At each bottom corner of a welded cabinet frame, a thin-walled post has to be bolted down to a plinth. The part that makes this possible fills the space from x 356 to 400 and y 245 to 275 mm, measured from the frame's middle, between the edges of the floor sheet; the post, with walls of 1.5 mm, is cut to length to stand on it, and the plinth's 3 mm flange, flat from x 357 to 387 and with a 14 mm hole, lies underneath, with an M12 x 20 screw coming up at x 378, y 260. It passes on a quarter of a 460 kg bay, stands near a floor that gets hosed down, and is needed 1,200 times a year.

What is missing at the post's foot is thread: an M12 has a pitch of 1.75 mm, so a 1.5 mm wall would not hold even one turn. A solid block of S235 supplies it. It is sawn from flat bar, which welds readily to the sheet around it, and is coated with the frame, its thread masked.

The block is 44 x 30 mm to fill the corner, and 15 mm thick. The screw has 20 - 3 = 17 mm left above the flange, so it engages the full 15 mm and shows 2 mm at the top. Pressure on the flange is no concern: 1,130 N / (30 x 30 - 154) mm² = 1.5 MPa.

The hole is drilled and tapped through the middle before welding. It may move a little with the block as the welds shrink, and the flange's 14 mm hole leaves the screw 1 mm all round for that.

The model, in OpenSCAD:

```openscad
// Corner piece. The origin is on the thread's axis, at x 378, y 260 from the frame's middle; the underside, z = 0, lies on the plinth's flange.

$fn = 96;

POST_W = 44;
POST_D = 55;
RECESS_Y = 25;
CORNER_T = 15;
CORNER_THREAD = 12;
eps = 0.01;

difference() {
    translate([-POST_W / 2, -(POST_D - RECESS_Y) / 2, 0])
        cube([POST_W, POST_D - RECESS_Y, CORNER_T]);

    // M12 for the plinth's screw
    translate([0, 0, -eps])
        cylinder(d = CORNER_THREAD, h = CORNER_T + 2 * eps);
}
```
